A robot's camera arm swings between two side plates in the torso. This one carries the undriven side. The datum is the shoulder axis.

1. Ball bearing 20 × 32 × 7 mm, bonded by its outer ring, standing 1.5 mm out toward the arm. An 8 mm shaft passes on to an encoder on the far face, with two M3 screws on a 33 mm circle.
2. A 95 mm stop ring bolts to the arm's side with three M6 screws on a 70 mm circle, at 25°, 205° and 295° up from the rear. It passes on 80 N m.
3. The floor lies 299 mm below, with M6 screws 84 mm ahead and 44 mm behind, and 5 mm dowels 98 mm ahead and 58 mm behind.
4. Cross plates meet the edges 110 mm ahead and 70 mm behind, with M5 screws 175 and 255 mm below.
5. A fuse block sits on the far face, on M4 screws 96 mm ahead and 56 mm behind, 155 mm below. Leads must pass.
6. Twenty a year.

The hardest case is the arm running into its stop. The 80 N m goes down to two floor screws 128 mm apart, which is 625 N each.

I mill the upright from 12 mm 6061-T6 plate. That thickness leaves 3 mm of metal on each side of the M6 threads in the foot, and room for the M5 threads in the front and rear edges. The top is rounded at 50 mm radius, just enough to back the stop ring.

The bearing's seat is 6 mm deep for the 5.5 mm of ring that sits in it. The ring can settle where the arm's shaft puts it and is bonded there. A 12 mm hole behind it clears the shaft.

A window between side members 28 mm wide, and an arch in the foot, save weight and let the leads through. The seat is milled from the bearing's side; threads and dowel holes follow in a jig, the dowel holes undersize. They are reamed to 5 mm together with the floor's, from below, once the upright lies on its bearing and is screwed down, so that the dowels don't pull it out of line with the arm's shaft.

CAD program (build123d, mm):

```python
"""Idler upright."""

import math
from build123d import *

SHOULDER_X, SHOULDER_Z = 30, 735
FAR = 1000
LEAD = 0.4  # lead-in chamfer of turned edges
BOND = 0.04
FLOAT = 0.5  # a bearing is pressed by one ring; the other slides into a seat this much deeper, and is bonded where it comes to lie
PITCH = {3: 0.5, 4: 0.7, 5: 0.8, 6: 1, 8: 1.25}
BEARINGS = {6004: (20, 42, 12), 6804: (20, 32, 7), 6803: (17, 26, 5), 6800: (10, 19, 5), 688: (8, 16, 5)}


def circle_of(pcd, count, start=0):
    """Places evenly spaced on a bolt circle."""
    return [(pcd / 2 * math.cos(a), pcd / 2 * math.sin(a)) for a in (math.radians(start + 360 * k / count) for k in range(count))]


TORSO_FLOOR_Z = 436
UPRIGHT_Y, UPRIGHT_T, UPRIGHT_R, UPRIGHT_X = 66, 12, 50, (-80, 100)
FOOT_SCREWS, FOOT_DOWELS, DOWEL_D, DOWEL_L = (-54, 74), (-68, 88), 5, 16
BRACE_Z = (448, 580)
BRACE_SCREWS = [(s * (UPRIGHT_Y + UPRIGHT_T / 2), z) for s in (-1, 1) for z in (480, 560)]
TOWER_STATION_X = 10
FUSE_BLOCK_Z = 580
FUSE_BLOCK_HOLES = [(0, -76), (0, 76)]
ENCODER_HOLES = circle_of(33, 2)
IDLER_PROUD = 1.5
STOP_SCREWS = [circle_of(70, 1, angle)[0] for angle in (205, 295, 25)]


def outline(points, inset=0, radius=0):
    """A polygon, set in by inset, with its corners rounded."""
    if sum(a[0] * b[1] - a[1] * b[0] for a, b in zip(points, [*points[1:], points[0]])) < 0:
        points = points[::-1]
    with BuildSketch() as sketch:
        Polygon(*points, align=None)
        if inset:
            offset(amount=-inset, kind=Kind.INTERSECTION)
        if radius:
            fillet(sketch.vertices(), radius)
    return sketch.sketch


BELOW = (Align.CENTER, Align.CENTER, Align.MAX)


def top(z):
    return Plane.XY.offset(z)


def under(z):
    """A face that looks down, with the same x; y runs the other way."""
    return Plane((0, 0, z), x_dir=(1, 0, 0), z_dir=(0, 0, -1))


def facing(origin, way):
    return Plane(origin, z_dir=way)


def drill(face, spots, d, depth=FAR):
    with Locations(face), Locations(*spots):
        Cylinder(d / 2, depth, align=BELOW, mode=Mode.SUBTRACT)


def tap(face, spots, m, depth):
    """Blind threads, with the tap drill's run-out below."""
    drill(face, spots, m, depth)
    drill(face, spots, m - PITCH[m], depth + 2 * PITCH[m])


def seat_bore(face, spot, d, depth=FAR):
    """A bore for a pilot or a bearing, with its lead-in."""
    drill(face, [spot], d, depth)
    with Locations(face), Locations(spot):
        Cone(d / 2, d / 2 + LEAD, LEAD, align=BELOW, mode=Mode.SUBTRACT)


def rounded(length, width, radius, x=0, y=0):
    with BuildSketch() as sketch:
        with Locations((x, y)):
            RectangleRounded(length, width, radius)
    return sketch.sketch


def upright_blank():
    """A side plate of the shoulder, about the shoulder's axis."""
    (front, back), foot = (x - SHOULDER_X for x in UPRIGHT_X), TORSO_FLOOR_Z - SHOULDER_Z
    shoulder, arch = BRACE_Z[1] + 10 - SHOULDER_Z, (FOOT_SCREWS[0] + 10 - SHOULDER_X, FOOT_SCREWS[1] - 10 - SHOULDER_X)
    with BuildPart() as part:
        with BuildSketch():
            with BuildLine():
                Polyline((front, shoulder), (front, foot), (back, foot), (back, shoulder))
                CenterArc((0, 0), UPRIGHT_R, 0, 180)
            make_hull()
            add(rounded(arch[1] - arch[0], 60, 14, sum(arch) / 2, foot), mode=Mode.SUBTRACT)
            add(outline([(front + 28, foot + 58), (back - 28, foot + 58), (back - 28, shoulder), (26, -72), (-46, -72), (front + 28, shoulder)], radius=12), mode=Mode.SUBTRACT)
        extrude(amount=UPRIGHT_T)
        for x in FOOT_SCREWS:
            tap(facing((x - SHOULDER_X, foot, UPRIGHT_T / 2), (0, -1, 0)), [(0, 0)], 6, 14)
        for x in FOOT_DOWELS:
            drill(facing((x - SHOULDER_X, foot, UPRIGHT_T / 2), (0, -1, 0)), [(0, 0)], DOWEL_D, DOWEL_L / 2 + 2)
        for x, way in ((front, -1), (back, 1)):
            for _, z in BRACE_SCREWS[:2]:
                tap(facing((x, z - SHOULDER_Z, UPRIGHT_T / 2), (way, 0, 0)), [(0, 0)], 5, 12)
    return part.part


_, seat, width = BEARINGS[6804]
face = top(UPRIGHT_T)
with BuildPart() as part:
    add(upright_blank())
    seat_bore(face, (0, 0), seat + BOND, width - IDLER_PROUD + FLOAT)
    drill(face, [(0, 0)], 12)
    drill(under(0), ENCODER_HOLES, 3, 5)
    drill(face, [(TOWER_STATION_X - SHOULDER_X + x, FUSE_BLOCK_Z - SHOULDER_Z) for _, x in FUSE_BLOCK_HOLES], 4)
    drill(face, STOP_SCREWS, 6)

result = part.part
```
